A small robot looks for a black line with an infrared lamp and a light receiver, side by side. Each such pair needs a light shield.

Heights are above the paper. Both parts are 3 mm across and hang from a circuit board, 4 mm apart along the robot. Their flanges end at 7.6 mm and their lens tips at 3.45 mm. The receiver, an SFH309FA-4, sees mainly what lies within 12 degrees of its axis. Below the board lies a base plate, from 4.3 to 5.4 mm, with a round-ended window of 5.5 by 9.5 mm for the shield. It is dropped in from above before the board goes on.

No light may pass straight from lamp to receiver, but the lamp must light the paper that the receiver sees. Across the robot, the view should be about 3 mm wide. When the robot rocks forward, the paper comes up to 0.8 mm nearer, and the shield mustn't touch it. Two go in each robot, 600,000 a year.

The shield is a black ABS block, injection moulded in one piece, because ABS coloured with carbon black stops infrared light and nothing here carries load. Many black dyes let infrared through, so the drawing must name carbon black.

Two bores of 3.1 mm hold lamp and receiver. The 0.9 mm screen between them ends at 3.3 mm, just under the lens tips, so no direct light crosses. Below the screen, the bores open into one chamber 3.1 mm wide. There the lamp's light spreads onto the paper under the receiver. Across the robot, the side walls alone would let the receiver's lens tip see 3.1 × 3.45 / 2.05 = 5.2 mm of paper. Its own 12 degrees narrow that to 3.1 + 2 × 1.4 × tan 12° = 3.7 mm at the outside, fading toward the edges, which is near enough to 3 mm.

The bottom edge is at 1.4 mm. That is low enough to shut out most room light and still leaves 0.6 mm when the robot rocks forward.

The body is 5.3 mm wide, which gives 0.1 mm a side in the window. Two ears, 1 mm thick, rest on the base plate, and the top ends at 7.6 mm under the flanges. Plate and board therefore trap the hood, and it needs no screw or glue.

CAD program (CadQuery, mm):

```python
"""Sensor hood."""

import cadquery as cq

PLATE_TOP = 5.4
SENSOR_PITCH = 4
HOOD_W = 5.3
HOOD_Z = 1.4
HOOD_BORE, SCREEN_Z = 3.1, 3.3  # the screen between lamp and receiver ends just under their lenses
SENSOR_BOARD_Z = 8.6

top = SENSOR_BOARD_Z - 1
hood = (
    cq.Workplane("XY", origin=(0, 0, PLATE_TOP))
    .slot2D(SENSOR_PITCH + HOOD_W, HOOD_W)
    .extrude(top - PLATE_TOP)
    .faces("<Z")
    .workplane(origin=(0, 0, PLATE_TOP))
    .slot2D(SENSOR_PITCH + HOOD_W, HOOD_W)
    .extrude(PLATE_TOP - HOOD_Z, taper=1)
    .faces("<Z")
    .edges()
    .fillet(0.4)
)
hood = hood.union(
    cq.Workplane("XY", origin=(0, 0, PLATE_TOP)).box(
        3, HOOD_W + 1.6, 1, centered=(True, True, False)
    )
)
hood = (
    hood.faces(">Z")
    .workplane(origin=(0, 0, top))
    .pushPoints([(-SENSOR_PITCH / 2, 0), (SENSOR_PITCH / 2, 0)])
    .hole(HOOD_BORE)
)
# the chamber in which the lamp's light reaches the paper under the receiver
chamber = (
    cq.Workplane("XY", origin=(0, 0, HOOD_Z))
    .slot2D(SENSOR_PITCH + HOOD_BORE, HOOD_BORE)
    .extrude(SCREEN_Z - HOOD_Z)
)

result = hood.cut(chamber)
```
